One of the arms that carry a crash-prone quadcopter's rotors, made 100 times a year in a shop that can't print fibre-filled nylon. With x outward from the craft's centre and z up from the arm's underside, it is clamped between two plates 18 mm apart by M3 screws from both sides at x = 36.8 and 51.8, guided by two rails on the lower plate, 2 mm wide and 1 mm high, at y = ±5.5 from x = 33 to 51; wired equipment fills the space where x + y is below 25 mm. The motor stands at x = 125, with a 27.2 mm bell and four M3 threads, 3.5 mm deep, on a 16 mm circle at 45° to x. Its lead clip, 7.4 mm wide and 3.5 mm high, reaches 14.2 mm from its axis toward the craft's centre. Its M3 x 10 screws also hold a 2 mm guard below, whose rim rises 6.4 mm round the arm's tip at an inner radius of 16.35 mm, drawn in to 14.95 mm at the underside, its 127 mm propeller sits 18 mm above its mounting face, it lifts with 16 N, and its three leads with their round-ended 11.9 x 5.3 mm plug must pass inside.

Sintered PA12 is tough and bears the motor's warmth. Lying flat, the arm has its layers along its length, the way it bends.

It fills the 18 mm between the plates. Thrust gives 16 N x 73.2 mm = 1.17 N m at the outer screws, only about 1.6 MPa there, so the depth serves stiffness and crashes. The flanks bulge to 17.6 mm, and the root widens to 19.5 mm.

- The passage, 13 x 6.2 mm, lets the plug through and is open at both ends to clear the powder.
- A cup with a 28.8 mm bore, 0.8 mm clear of the bell, shields its lower part. The rim falls toward the tip and leaves the bell bare there.
- The 4.5 mm floor, with the 2 mm guard, leaves 3.5 mm of the screws for the motor's threads.
- Grooves open at the root slide over the rails and stop the arm at its holes.
- A 5 mm bevel on one root corner clears the wired equipment.
- Seats for M3 inserts lie in both faces.

CAD program (CadQuery, mm):

```python
"""Arm A."""

import math
import cadquery as cq

MOTOR_R = 125  # centre to each rotor axis, a true X
BAY_H = 18  # between the plates, and the depth of an arm
ARM_SCREWS = (36.8, 51.8)  # along each arm, from the centre
M3_CLEAR = 3.4
INSERT_L = 4
INSERT_M3_D = 4
INSERT_ROOM = 1  # behind an insert, for the melt
LEAD_IN = 0.3
ROOT_W = 19.5
KEY_X, KEY_Y, KEY_W, KEY_H, KEY_PLAY = (33, 51), 5.5, 2, 1, 0.1  # two rails on the bottom plate line each arm up and stop it at its holes
ROOT_X, ROOT_FULL_X, BELLY_X, SHAFT_X = 31, 46, 58, 72  # the belly and the flats widen toward the root
ROOT_BEVEL = 5  # the corner toward the wired equipment; two of the four arms are mirrored for it
ROOT_LEAD_IN = 1  # the root finds its way between the plates
ARM_W, ARM_FLAT = 17.6, 8
CUP_R, CUP_BORE_R, CUP_FLOOR = 16.2, 14.4, 4.5
CUP_FILLET = 2  # inside, round the floor
CUP_BLEND_R, CUP_TUCK = 14, 1.4  # blend into the shaft; the lower edge draws in
RIM_HIGH_X, RIM_TIP_H = 115, 7.4  # the rim falls from full height to the tip
PASSAGE_W, PASSAGE_H, PASSAGE_MOUTH = 13, 6.2, 0.8  # passes an MR30 plug
LEAD_RAMP = (97, 8)  # start and width of the ramp down to the motor base
SHAFT_RELIEF_D = 8
MOTOR_PCD = 16


def both_sides(x, y):
    return [(x, -y), (x, y)]


def blended(x, half):
    """Half width of a strip that runs into the motor cup through the blend radius."""
    start = MOTOR_R - math.sqrt((CUP_R + CUP_BLEND_R) ** 2 - (half + CUP_BLEND_R) ** 2)
    end = MOTOR_R - (MOTOR_R - start) * CUP_R / (CUP_R + CUP_BLEND_R)
    if x <= start:
        return half
    if x <= end:
        return half + CUP_BLEND_R - math.sqrt(CUP_BLEND_R ** 2 - (x - start) ** 2)
    return math.sqrt(CUP_R ** 2 - (x - MOTOR_R) ** 2)


def eased(x, start, end):
    t = min(max((x - start) / (end - start), 0), 1)
    return t ** 3 * (4 - 3 * t)


def arm_flank(x):
    """Points (y, z) up one side of the arm's section."""
    belly = blended(x, ARM_W / 2) + eased(x, BELLY_X, ROOT_FULL_X) * (ROOT_W - ARM_W) / 2
    flat = blended(x, ARM_FLAT / 2) + eased(x, SHAFT_X, ROOT_FULL_X) * (ROOT_W - ARM_FLAT) / 2
    tuck = CUP_TUCK * eased(x, MOTOR_R - CUP_R - CUP_BLEND_R / 2, MOTOR_R - CUP_R / 2)
    heights = [k * 1.06 / 5 for k in range(-5, 6)]
    return [(belly - (belly - flat) * (0.7 * h ** 2 + 0.3 * h ** 4) - tuck * min(h, 0) ** 6, (1 + h) * BAY_H / 2) for h in heights]


def arm_section(x):
    """Square at the root, an ellipse with a flat top and bottom along the shaft, square again in the cup."""
    flank = arm_flank(x)
    right, left = ([cq.Vector(x, side * y, z) for y, z in flank[::side]] for side in (1, -1))
    steps = list(range(len(flank)))
    return cq.Wire.assembleEdges([
        cq.Edge.makeSpline(right, parameters=steps), cq.Edge.makeLine(right[-1], left[0]),
        cq.Edge.makeSpline(left, parameters=steps), cq.Edge.makeLine(left[-1], right[0])])


def make_arm_a():
    stations = 40
    skin = cq.Solid.makeLoft([arm_section(ROOT_X + (MOTOR_R - ROOT_X) * k / stations) for k in range(stations + 1)])
    flank = arm_flank(MOTOR_R)
    cup_end = (
        cq.Workplane("YZ", origin=(MOTOR_R, 0, 0))
        .moveTo(0, flank[0][1])
        .lineTo(-flank[0][0], flank[0][1])
        .spline([(-y, z) for y, z in flank], parameters=list(range(len(flank))))
        .lineTo(0, flank[-1][1])
        .close()
        .revolve(180, (0, 0), (0, 1))
    )
    arm = cq.Workplane(obj=skin).union(cup_end)

    # flat top and bottom, chamfered root, falling rim
    slope = (BAY_H - RIM_TIP_H) / (MOTOR_R + CUP_R - RIM_HIGH_X)
    arm = arm.intersect(
        cq.Workplane("XZ")
        .polyline([(ROOT_X - 1, ROOT_LEAD_IN + 1), (ROOT_X + ROOT_LEAD_IN, 0), (MOTOR_R + CUP_R + 1, 0),
                   (MOTOR_R + CUP_R + 1, RIM_TIP_H - slope), (RIM_HIGH_X, BAY_H),
                   (ROOT_X + ROOT_LEAD_IN, BAY_H), (ROOT_X - 1, BAY_H - ROOT_LEAD_IN - 1)])
        .close()
        .extrude(2 * CUP_R, both=True)
    )
    arm = arm.cut(
        cq.Workplane("XY")
        .polyline([(ROOT_X - 1, ROOT_BEVEL + 1 - ROOT_W / 2), (ROOT_X - 1, -1 - ROOT_W / 2), (ROOT_X + ROOT_BEVEL + 1, -1 - ROOT_W / 2)])
        .close()
        .extrude(BAY_H)
    )

    bore = (
        cq.Workplane("XY", origin=(MOTOR_R, 0, CUP_FLOOR))
        .circle(CUP_BORE_R)
        .extrude(BAY_H + 1 - CUP_FLOOR)
        .faces("<Z")
        .edges()
        .fillet(CUP_FILLET)
    )
    arm = arm.cut(bore)
    motor_base = cq.Workplane("XY", origin=(MOTOR_R, 0, 0))
    arm = arm.cut(motor_base.circle(SHAFT_RELIEF_D / 2).extrude(BAY_H))
    arm = arm.cut(motor_base.polarArray(MOTOR_PCD / 2, 45, 360, 4).circle(M3_CLEAR / 2).extrude(BAY_H))

    # wire passage
    arm = arm.cut(
        cq.Workplane("YZ", origin=(ROOT_X, 0, BAY_H / 2))
        .slot2D(PASSAGE_W, PASSAGE_H)
        .extrude(MOTOR_R - ROOT_X - CUP_BORE_R / 2)
    )
    # its flared mouth
    arm = arm.cut(
        cq.Workplane("YZ", origin=(ROOT_X - 1, 0, BAY_H / 2))
        .slot2D(PASSAGE_W + 2 * (PASSAGE_MOUTH + 1), PASSAGE_H + 2 * (PASSAGE_MOUTH + 1))
        .extrude(PASSAGE_MOUTH + 1.5, taper=45)
    )
    # grooves for the bottom plate's rails, open at the root
    arm = arm.cut(
        cq.Workplane("XY")
        .pushPoints(both_sides(ROOT_X, KEY_Y))
        .slot2D(2 * (KEY_X[1] + KEY_PLAY - ROOT_X), KEY_W + 2 * KEY_PLAY)
        .extrude(KEY_H + 3 * KEY_PLAY)
    )
    arm = arm.cut(
        cq.Workplane("XZ")
        .polyline([(LEAD_RAMP[0], (BAY_H - PASSAGE_H) / 2 + 0.3), (MOTOR_R - CUP_BORE_R - 3, CUP_FLOOR), (MOTOR_R - CUP_BORE_R / 2, CUP_FLOOR),
                   (MOTOR_R - CUP_BORE_R / 2, BAY_H / 2), (LEAD_RAMP[0], BAY_H / 2)])
        .close()
        .extrude(LEAD_RAMP[1] / 2, both=True)
    )

    # insert seats
    for z, normal in ((BAY_H, (0, 0, 1)), (0, (0, 0, -1))):
        arm = (
            arm.copyWorkplane(cq.Workplane(cq.Plane((0, 0, z), (1, 0, 0), normal)))
            .pushPoints([(x, 0) for x in ARM_SCREWS])
            .cskHole(INSERT_M3_D, INSERT_M3_D + 2 * LEAD_IN, 90, depth=INSERT_L + INSERT_ROOM)
        )
    return arm


result = make_arm_a()
```
